Each half of the drone's tail has a control surface 476 mm long and 50 deep. It has to swing 25° up and down from the fixed panel, about a line on the upper surface. We want no hinge pins to line up or oil.

The panel ends 0.5 mm ahead of the hinge line, and the upper faces of panel and surface are flush. Both are painted polycarbonate. Ahead of the hinge line the panel's face is straight for 10 mm, then starts to curve. Behind it the surface's skin is bent down at the front with an outside radius of 1 mm, so its face is straight from 1.9 mm behind the line to the trailing edge. That leaves 2.4 mm between the two flat faces.

The pushrod pulls or pushes on the hinge with up to 53 N, and air load adds about 15 N. The joint sits in sun and light rain and moves constantly in flight. Two per aircraft, 300 a year.

A bonded strip of cloth along the whole edge makes a hinge with no play and no parts to align. Aramid suits it, because it bends again and again without cracking and hardly stretches. Sunlight weakens it, so the strip has to be inspected and renewed.

The strip is 476 long, so it covers the full edge and also closes the gap from above. It is 20 wide. Half of that lies on the panel, exactly on the 10 mm that are straight, and half on the moving surface. The glue is 9.5 mm wide on the panel, and 8.1 mm on the surface, behind its bend. About 70 N spread over 476 by 8.1 mm of glue is under 0.02 MPa; even if a tenth of the length near the pushrod took it all, it would be under 0.2 MPa.

At 0.3 mm thick it adds little stiffness for the servo to overcome and only a small step in the airflow. It is laser-cut, as a plain rectangle.

The model, in CadQuery:

```python
"""Tail hinge strip."""

import cadquery as cq

LENGTH = 476
STRIP = (20, 0.3)

result = cq.Workplane("XY").rect(LENGTH, STRIP[0]).extrude(STRIP[1])
```
